The last idler before a servo's output hands on 0.23 N m at stall and turns on a fixed 1.5 mm steel pin, in grease. Heights are from the gear deck: it rests on another gear's end at 4.2, and above it a 5 mm socket of the cover holds the pin from 10.75 up. An eight-tooth pinion (module 0.55, shift +0.4, height 9.0 to 12.25) drives it 3.25 to 1 at 9.6 mm centres. It drives a 23-tooth output wheel (module 0.7, shift +0.05, height 4.2 to 9.0) 2.56 to 1 at 11.3 mm centres, whose 6.7 mm shaft collar continues upward past it. Teeth are 20 degrees; make 100,000 a year.

Its own pinion bears the heaviest tooth load, 0.23 N m / 3.18 mm = 72 N, which I estimate at 70 MPa in the roots. Acetal yields at about 65 MPa, while damp PA6-GF30 bears about 105. The gear is moulded in the latter.

The ratios give 26 teeth on the wheel and 9 on the pinion. The wheel must be on top, above the output wheel, so the gear stands pinion down. The pinion is 5.15 mm long and covers the whole 4.8 mm face of the output wheel. The upper wheel is 2.9 mm wide and 15.4 mm across, and clears the shaft's collar by about 0.25 mm.

The cover's socket reaches below the wheel's top, so that face has a dish 7.4 mm wide and 1.65 deep. This shortens the free length of the loaded pin. The 1.55 mm bore still guides the gear over 6.1 mm. Three pin gates in dimples fill it evenly.

The part in CadQuery (millimetres):

```python
"""Third gear, drawn upside down. Origin: the wheel's dished face, 12.25 above the deck; z runs down to the pinion's end. The levels below are the servo's, with the deck at 23."""

import math
import cadquery as cq

INSIDE_R = 0.4
LEAD_IN = 0.3
SECOND_MESH = dict(module=0.55, pinion=8, wheel=26, centres=9.6, shift=0.4, addenda=(0.9, 0.9), backlash=0.04)
OUTPUT_MESH = dict(module=0.7, pinion=9, wheel=23, centres=11.3, shift=0.1, addenda=(1.05, 0.7), backlash=0.04)
PRESSURE_ANGLE = 20
TIP_CLEARANCE, ROOT_ROUND = 0.3, 0.55  # in modules; the second is the height at which a root's round meets the flanks
ALPHA = math.radians(PRESSURE_ANGLE)


def involute(angle):
    return math.tan(angle) - angle


def teeth_of(module, pinion, wheel, centres, shift, addenda, backlash):
    """Pinion and wheel. The wheel takes the rest of the shift that the centres ask for, and each root clears the other's tips."""
    counts = pinion, wheel
    working = math.acos(module * sum(counts) * math.cos(ALPHA) / (2 * centres))
    shifts = shift, sum(counts) * (involute(working) - involute(ALPHA)) / (2 * math.tan(ALPHA)) - shift
    tips = [module * (count / 2 + moved + addendum) for count, moved, addendum in zip(counts, shifts, addenda)]
    return [(module, counts[k], shifts[k], tips[k], centres - tips[1 - k] - module * TIP_CLEARANCE, backlash / 2) for k in (0, 1)]


THIRD_WHEEL = teeth_of(**SECOND_MESH)[1]
THIRD_PINION = teeth_of(**OUTPUT_MESH)[0]
DECK_TOP = 23
GEAR_BORE = 1.55
FIRST_FACE, SECOND_FACE, OUTPUT_FACE, THIRD_FACE, WHEEL_GAP, WHEEL_ROOM = 1.2, 2, 4.8, 2.9, 0.35, 0.3
FIRST_LEVEL = DECK_TOP + WHEEL_ROOM
SECOND_LEVEL = FIRST_LEVEL + FIRST_FACE + WHEEL_GAP
OUTPUT_LEVEL = SECOND_LEVEL + SECOND_FACE + WHEEL_GAP  # the first and third pinions meet here, end to end
OUTPUT_TOP = OUTPUT_LEVEL + OUTPUT_FACE
THIRD_TOP = OUTPUT_TOP + WHEEL_GAP + THIRD_FACE  # and the end of the second pinion
THIRD_RECESS, THIRD_SEAT, DISH_DRAFT = 7.4, 33.6, 10
THIRD_GATES = 10.6
GATES = 3
GATE_D = 0.7
GATE_DIMPLE = 1.7
GATE_DIMPLE_DEPTH = 0.3


def lean(height, angle):
    """How far a drafted wall leans over this height."""
    return height * math.tan(math.radians(angle))


def polar(radius, angle):
    return radius * math.cos(math.radians(angle)), radius * math.sin(math.radians(angle))


def socket(diameter, depth, lead_in=LEAD_IN, draft=0.0):
    """A round seat that runs up from the origin, with a lead-in at its mouth."""
    r = diameter / 2
    return (
        cq.Workplane("XZ")
        .polyline([(0, 0), (r + lead_in, 0), (r, lead_in), (r - lean(depth - lead_in, draft), depth), (0, depth)])
        .close()
        .revolve(360, (0, 0), (0, 1))
    )


def toothed(z, gear, gap_first=False):
    """An involute spur gear's outline with full round roots, and a tooth or a gap on its x axis."""
    module, teeth, shift, tip, root, thinning = gear
    base, start = module * teeth / 2 * math.cos(ALPHA), root + module * ROOT_ROUND
    radii = [start + (tip - start) * (k / 5) ** 1.5 for k in range(6)]

    def half_tooth(radius):
        on_pitch = (math.pi / 2 + 2 * shift * math.tan(ALPHA) - thinning / module) / teeth
        return math.degrees(on_pitch + involute(ALPHA) - involute(math.acos(min(base / radius, 1))))

    step, low, high = 360 / teeth, half_tooth(start), half_tooth(tip)
    outline = cq.Workplane("XY", origin=(0, 0, z)).moveTo(*polar(start, step * 0.5 * gap_first - low))
    for k in range(teeth):
        middle = step * (k + 0.5 * gap_first)
        outline = (
            outline.spline([polar(r, middle - half_tooth(r)) for r in radii[1:]], includeCurrent=True)
            .threePointArc(polar(tip, middle), polar(tip, middle + high))
            .spline([polar(r, middle + half_tooth(r)) for r in radii[-2::-1]], includeCurrent=True)
            .threePointArc(polar(root, middle + step / 2), polar(start, middle + step - low))
        )
    return outline.close()


def gate_dimples(ring):
    """Dimples in a wheel's face; the stub of a torn gate stands in each, no higher than that face."""
    places = cq.Workplane("XY").polarArray(ring / 2, 0, 360, GATES)
    stubs = places.circle(GATE_D / 2).extrude(GATE_DIMPLE_DEPTH)
    return (
        cq.Workplane("XY")
        .polarArray(ring / 2, 0, 360, GATES)
        .circle(GATE_DIMPLE / 2)
        .extrude(GATE_DIMPLE_DEPTH, taper=DISH_DRAFT)
        .cut(stubs)
    )


length, dish = THIRD_TOP - OUTPUT_LEVEL, THIRD_TOP - THIRD_SEAT
wheel = toothed(0, THIRD_WHEEL, gap_first=True).extrude(THIRD_FACE)
pinion = toothed(THIRD_FACE, THIRD_PINION).extrude(length - THIRD_FACE)
recess = socket(THIRD_RECESS, dish, draft=DISH_DRAFT).edges(">Z").fillet(INSIDE_R)

result = (
    wheel.union(pinion)
    .cut(recess)
    .faces(">Z")
    .workplane(origin=(0, 0, length))
    .cskHole(GEAR_BORE, GEAR_BORE + 2 * LEAD_IN, 90)
    .cut(gate_dimples(THIRD_GATES))
)
```
